Please design the arm that carries one motor of a racing quadcopter. One piece must serve all four corners, so 8,000 a year; in two corners the root pattern is mirrored about the arm's axis.

Measure from the frame's centre, x along the arm. The motor's axis is at 131.2 mm. Motors have M3 bases with opposite screws 16 to 19 mm apart, or M2 bases on 12 x 12 or 12 x 16 mm. Three M3 screws hold the root to a plate above, at (7.8, -0.1), (21.4, 2.8) and (24.9, -5.3). The plate supports the arm out to x = 32. Neighbouring arms start at lines through the centre, at +52.4 and -37.6 degrees. A foam pad, 26 x 12 mm, sticks underneath at x = 97.

The motor pulls up with 14 N, and propellers pass within 8 mm of each other. Limit: 22 g. It crashes often. We can't supply carbon laminate.

A flat piece with plain through holes can be turned over, which gives the mirrored root for nothing. I rout it from glass and epoxy laminate, 22 GPa.

Thickness follows from the 99 mm that hangs free. At 17 x 4 mm, 14 N bends it by 14 x 99³ / (3 x 22,000 x 91) = 2.3 mm; 3 mm sheet would give 5.4 mm. In 5 mm the arm would weigh 24 g instead of 19 g.

The root ends in a right-angled point whose sides stay 0.15 mm inside the two boundary lines. Neighbouring arms then stop an arm from swinging far if it is left on a single screw. Root holes are 3.1 mm, because play there is multiplied at the propeller.

The arm widens to 18 mm at the neck and about 31 mm at the motor. Four slots at 45 degrees take every M3 base from 16 to 19 mm. A crosswise slot through the 7 mm centre relief and two short slots along the arm take the M2 bases.

CAD program (build123d, mm):

```python
"""Arm. One flat arm serves all four corners: two of them lie turned over."""

import math
from build123d import *

MOTOR_X, MOTOR_Y = 104, 80
ARM_REACH = math.hypot(MOTOR_X, MOTOR_Y)
ARM_ANGLE = math.degrees(math.atan2(MOTOR_Y, MOTOR_X))
ROOT_HOLE_D, CLEAR_HOLE_D = 3.1, 3.2
STACK_PITCH = 30.5  # standard 30.5 x 30.5 M3 flight controller stack
INNER_BOLT = (6.25, 4.7)
STACK_BOLT = (STACK_PITCH / 2, STACK_PITCH / 2)
OUTER_BOLT = (23, 11)
ARM_T = 4
ARM_ROOT_W = 17
ROOT_GAP = 0.3  # between the mitres of neighbouring arms, each of which may be routed 0.1 over
ROOT_TIP_R, ROOT_HEEL_R = 1, 3
MOTOR_PAD = [(-19, 9, 30), (-6, 13, 25), (1.5, 14, 1.8), (3.2, 15.7, 1.5), (7.5, 14.3, 7), (11.2, 10.5, 1.5), (10.2, 6.8, 1.8), (13.8, 5.5, 1.5)]
ARM_TIP, ARM_TIP_R = 14.8, 15
MOTOR_SPANS = (16, 19)  # standard M3 motor bases, whose opposite screws stand 16 or 19 apart
MOTOR_RELIEF_D, MOTOR_RELIEF_BLEND = 7, 0.5
SMALL_MOTOR_HOLE_D = 2.2
SMALL_MOTOR_SPANS = (12, 16)  # standard 12 x 12 and 12 x 16 M2 bases of smaller motors


def on_arm(point):
    """A point of the frame in the coordinates of the arm that lies under it."""
    return tuple(Vector(point).rotate(Axis.Z, -ARM_ANGLE))[:2]


def rounded_outline(corners):
    """A sketch through corners (x, y, radius); a radius of 0 leaves the corner sharp."""
    with BuildSketch(mode=Mode.PRIVATE) as outline:
        Polygon(*[corner[:2] for corner in corners], align=None)
        for x, y, radius in corners:
            if radius:
                fillet(outline.vertices().sort_by_distance((x, y, 0))[0], radius)
    return outline.sketch


def sharp_corners(sketch):
    """The vertices at which a sketch's edges meet at an angle."""
    found = []
    for vertex in sketch.vertices():
        ways = [e.tangent_at(end) for e in sketch.edges() for end in (0, 1) if (e @ end - vertex.center()).length < 1e-4]
        if ways[0].cross(ways[1]).length > 0.01:
            found.append(vertex)
    return found


half, gap, angle = ARM_ROOT_W / 2, ROOT_GAP / 2, math.radians(ARM_ANGLE)
point = on_arm((gap, gap))
heel_left = on_arm((gap, (half + gap * math.sin(angle)) / math.cos(angle)))
heel_right = on_arm(((half + gap * math.cos(angle)) / math.sin(angle), gap))
pad = [(ARM_REACH + along, across, radius) for along, across, radius in MOTOR_PAD]
corners = [(*point, ROOT_TIP_R), (*heel_right, ROOT_HEEL_R), *[(x, -y, r) for x, y, r in pad],
           (ARM_REACH + ARM_TIP, 0, ARM_TIP_R), *reversed(pad), (*heel_left, ROOT_HEEL_R)]
with BuildPart() as arm:
    extrude(rounded_outline(corners), amount=ARM_T)
    with BuildSketch(Plane.XY.shift_origin((ARM_REACH, 0, 0))) as motor_base:
        Circle(MOTOR_RELIEF_D / 2)
        SlotCenterToCenter(SMALL_MOTOR_SPANS[0], SMALL_MOTOR_HOLE_D, rotation=90)
        fillet(sharp_corners(motor_base.sketch_local), MOTOR_RELIEF_BLEND)
        with PolarLocations(sum(MOTOR_SPANS) / 4, 4, start_angle=45):
            SlotCenterToCenter((MOTOR_SPANS[1] - MOTOR_SPANS[0]) / 2, CLEAR_HOLE_D)
        with PolarLocations(sum(SMALL_MOTOR_SPANS) / 4, 2):
            SlotCenterToCenter((SMALL_MOTOR_SPANS[1] - SMALL_MOTOR_SPANS[0]) / 2, SMALL_MOTOR_HOLE_D)
    extrude(amount=ARM_T, mode=Mode.SUBTRACT)
    with Locations(*[on_arm(bolt) for bolt in (INNER_BOLT, STACK_BOLT, OUTER_BOLT)]):
        Hole(ROOT_HOLE_D / 2)

result = arm.part
```
